In a mains transfer switch, this part turns the 10 mm stroke of a solenoid plunger into 30° of rotation of a 4 mm square steel shaft, and also works two microswitches that report which end the shaft has reached. With heights taken from the partition under it, the shaft ends at 11.9 mm, the plunger lies from 4.15 to 10.15 mm with a 3.8 mm wide fork slot 19.5 mm from the shaft, the switch levers lie from 4.95 to 8.25 mm and expect a 3.6 mm pin 13 mm from the shaft on the opposite side, the control board's face is at 3.7 mm, and the case wall at 14.3 mm carries a bearing of 8.15 mm bore down to 12.6 mm. Springs resist the start of each throw with 270 N mm, a few times a day at up to 40 °C in the room, and 100,000 are needed a year.

One moulding carries both jobs, so the microswitches follow the same piece that the plunger drives. Glass-filled PBT is stiff and keeps the shaft insulated from the plunger.

- **Plate:** 2 mm thick, 0.25 mm above the plunger, with a pin at each end.
- **Pins:** 3.6 mm in diameter, 19.5 and 13 mm from the shaft. They stop 0.8 mm above the board and still fill 5.65 mm of the plunger's 6 mm.
- **Strength:** the first pull is 270 / (19.5 x cos 15°) = 14 N. At the fork's middle, 3.25 mm from the plate, that bends the pin's root to 14 x 3.25 / 4.6 = 10 MPa. The blow at the end of a throw is to be tested.
- **Hub:** 8 mm in diameter, running in the case's bearing on one side and gripping the shaft on the other. Eight crush ribs in the square hole are 0.2 mm tight at the plate, because play here would waste plunger stroke.

All faces pull in line with the shaft, so the mould needs no slides.

The model, in FreeCAD:

```python
"""Crank. The shaft's axis is z, and z = 0 is the middle of the case's width, 10 mm below the partition: take 10 off a level to get its height above the partition."""

import math

import FreeCAD as App
import Part
from FreeCAD import Vector

DRAFT = 0.5
WALL = 1.7
HALF = 26  # half the width
DECK = 10
INSIDE = HALF - WALL
SHAFT = 4
HUB = 8
DRIVE_R = 19.5
CAM_R = 13
CRANK_PIN = 3.6
CRANK_X = 20.4
BOARD_X = 12.1
BOARD_T = 1.6
BOARD_TOP = BOARD_X + BOARD_T


def turned(u, v, angle):
    """A sketch point, turned about the origin."""
    return App.Rotation(Vector(0, 0, 1), angle).multVec(Vector(u, v, 0))


def taper(start, end):
    """How far the draft moves a wall between two levels."""
    return abs(end - start) * math.tan(math.radians(DRAFT))


def rounded(corners, z, inset=0):
    """The outline of a polygon whose corners are (x, y, radius), anticlockwise, moved in by the inset."""
    arcs = []
    for i, (x, y, radius) in enumerate(corners):
        corner = Vector(x, y, z)
        before = corner - Vector(*corners[i - 1][:2], z)
        after = Vector(*corners[(i + 1) % len(corners)][:2], z) - corner
        n1 = Vector(before.y, -before.x, 0).normalize()
        n2 = Vector(after.y, -after.x, 0).normalize()
        centre = corner - (n1 + n2) * (radius / (1 + n1.dot(n2)))
        middle = (n1 + n2).normalize()
        arcs.append([centre + n * (radius - inset) for n in (n1, middle, n2)])
    edges = []
    for i, arc in enumerate(arcs):
        edges.append(Part.LineSegment(arcs[i - 1][2], arc[0]).toShape())
        edges.append(Part.Arc(*arc).toShape())
    return Part.Wire(edges)


def square(size, z):
    """The outline of a centred square."""
    h = size / 2
    return Part.makePolygon([Vector(x, y, z) for x, y in ((-h, -h), (h, -h), (h, h), (-h, h), (-h, -h))])


def posts(points, d, start, end):
    """Round posts between two levels, narrowing by the draft on the way."""
    return [
        Part.makeCone(d / 2, d / 2 - taper(start, end), abs(end - start), Vector(p[0], p[1], start), Vector(0, 0, end - start))
        for p in points
    ]


def square_hole(start, end):
    """For the shaft: with 0.1 of play, and with eight crush ribs that stand 0.2 tight."""
    size = SHAFT + 0.1
    hole = Part.makeLoft([square(size, start), square(size + 2 * taper(start, end), end)], True, True)
    ribs = [turned(SHAFT / 2 + 0.4, v, angle) for v in (-1, 1) for angle in range(0, 360, 90)]
    for rib in posts(ribs, 1, start, end):
        hole = hole.cut(rib)
    return hole


corners = [(-DRIVE_R - 2.8, -2.4, 2), (0, -5.8, 10), (CAM_R + 2.8, -2.4, 2), (CAM_R + 2.8, 2.4, 2), (0, 5.8, 10), (-DRIVE_R - 2.8, 2.4, 2)]
plate = Part.makeLoft([rounded(corners, CRANK_X), rounded(corners, CRANK_X + 2, taper(CRANK_X, CRANK_X + 2))], True, True)

crank = plate.multiFuse(
    posts([(0, 0)], HUB, CRANK_X, DECK + 0.2)
    + posts([(0, 0)], HUB, CRANK_X, INSIDE - 0.2)
    + posts([(-DRIVE_R, 0), (CAM_R, 0)], CRANK_PIN, CRANK_X, BOARD_TOP + 0.8)
).removeSplitter()
for end in (DECK + 0.2, INSIDE - 0.2):
    crank = crank.cut(square_hole(CRANK_X, end))

result = crank.removeSplitter()
Part.show(result)
```
